The wire feeder of a welding robot rides above and behind the elbow, and needs a support.

Datum: the middle of two M5 threads, 44 mm apart across the arm, in a level pad on the elbow.

- The feeder has four M6 threads, 60 mm across by 70 mm along. It rests on an insulating pad. The middle of this pattern, on the pad's underside, lies 154 mm behind the datum and 11 mm above it, and that face rises 20° toward the front.
- The feeder is live. Its screws run in insulating bushes that need 9 mm holes.
- The level pad reaches 48 mm behind the datum. A valve begins 42 mm in front of it.
- A cover behind the pad stays 9 mm below pad level, back to 151 mm.
- Load: 4 kg, centred 156 mm behind the datum, shaken at up to 3 g.
- One per robot, 25 a year.

The feeder's face slopes, and followed forward it passes about 50 mm above the pad. So I carry that slope on as a plate until it is over the pad, and drop an upright to a foot. One folded strip makes all three, with bends of 90° and 110°, and nothing to weld.

The upright stands 38 mm behind the screws. There the load bends it with 4 x 3 x 9.81 x 0.118 = 14 N m. A strip of 80 x 5 mm sees 42 MPa, which is low for S355.

The foot runs forward from the upright and ends 12 mm short of the valve. Its two screws are in front of the upright, where a key reaches them from above. The sloping plate clears the cover by at least 14 mm. Four 9 mm holes take the bushes.

The model, in OpenSCAD:

```openscad
// Feeder bracket. X points forward, Y up and Z across the arm; the datum between the two M5 threads is at (-34, 222, 0).

$fn = 96;
eps = 0.01;

clearance_m5 = 5.5;
bush_hole = 9;  // for the M6 insulating bushes

elbow_top = 222;
bracket_pitch = 44;
bracket_hole_x = -34;
feeder_at = [-190, 282];
feeder_tilt = 20;
feeder_l = 170;
feeder_low = -42;
feeder_pitch = 60;
feeder_hole_xs = [-50, 20];
bracket_gauge = 5;
bracket_r = 6;  // inside the bends
bracket_w = 80;
feeder_pad_t = 5;  // pad and bushes insulate the live feeder from the arm
bracket_web = -72;
bracket_toe = -4;

heel_x = -feeder_l / 2;
heel_y = feeder_low - feeder_pad_t - bracket_gauge / 2;
bracket_heel = feeder_at + [heel_x * cos(feeder_tilt) - heel_y * sin(feeder_tilt),
                            heel_x * sin(feeder_tilt) + heel_y * cos(feeder_tilt)];

// the corners of the sheet's middle line
bracket_line = [
    [bracket_toe, elbow_top + bracket_gauge / 2],
    [bracket_web, elbow_top + bracket_gauge / 2],
    [bracket_web, bracket_heel.y + (bracket_web - bracket_heel.x) * tan(feeder_tilt)],
    bracket_heel
];

function unit(v) = v / norm(v);
function left(v) = [-v.y, v.x];

// Arc that rounds the corner "here", shifted to the left of the middle line.
function bend(before, here, after, r, shift) =
    let (a = unit(here - before),
         b = unit(after - here),
         turn = sign(cross(a, b)),
         sweep = acos(a * b),
         centre = here + unit(b - a) * r / cos(sweep / 2),
         out = -turn * left(a),
         start = atan2(out.y, out.x),
         n = ceil($fn * sweep / 360))
    [for (k = [0 : n])
        let (angle = start + turn * sweep * k / n)
        centre + (r - turn * shift) * [cos(angle), sin(angle)]];

// One face of the folded sheet, from end to end.
function skin(line, r, shift) =
    let (n = len(line))
    [
        line[0] + left(unit(line[1] - line[0])) * shift,
        for (k = [1 : n - 2]) each bend(line[k - 1], line[k], line[k + 1], r, shift),
        line[n - 1] + left(unit(line[n - 1] - line[n - 2])) * shift
    ];

// Folded sheet: the corners of its middle line in XY, thickness, inner radius, and width along Z.
module fold(line, t, r, width) {
    one = skin(line, r + t / 2, t / 2);
    other = skin(line, r + t / 2, -t / 2);
    linear_extrude(height = width, center = true)
        polygon(concat(one, [for (k = [len(other) - 1 : -1 : 0]) other[k]]));
}

// Hole up along Y through a sheet whose underside is at y = 0.
module hole(d, depth) {
    rotate([-90, 0, 0])
        translate([0, 0, -eps])
            cylinder(d = d, h = depth + 2 * eps);
}

difference() {
    fold(bracket_line, bracket_gauge, bracket_r, bracket_w);

    // foot
    for (side = [-1, 1])
        translate([bracket_hole_x, elbow_top, side * bracket_pitch / 2])
            hole(clearance_m5, bracket_gauge);

    // feeder
    translate([feeder_at.x, feeder_at.y, 0])
        rotate([0, 0, feeder_tilt])
            for (x = feeder_hole_xs, side = [-1, 1])
                translate([x, feeder_low - feeder_pad_t - bracket_gauge, side * feeder_pitch / 2])
                    hole(bush_hole, bracket_gauge);
}
```
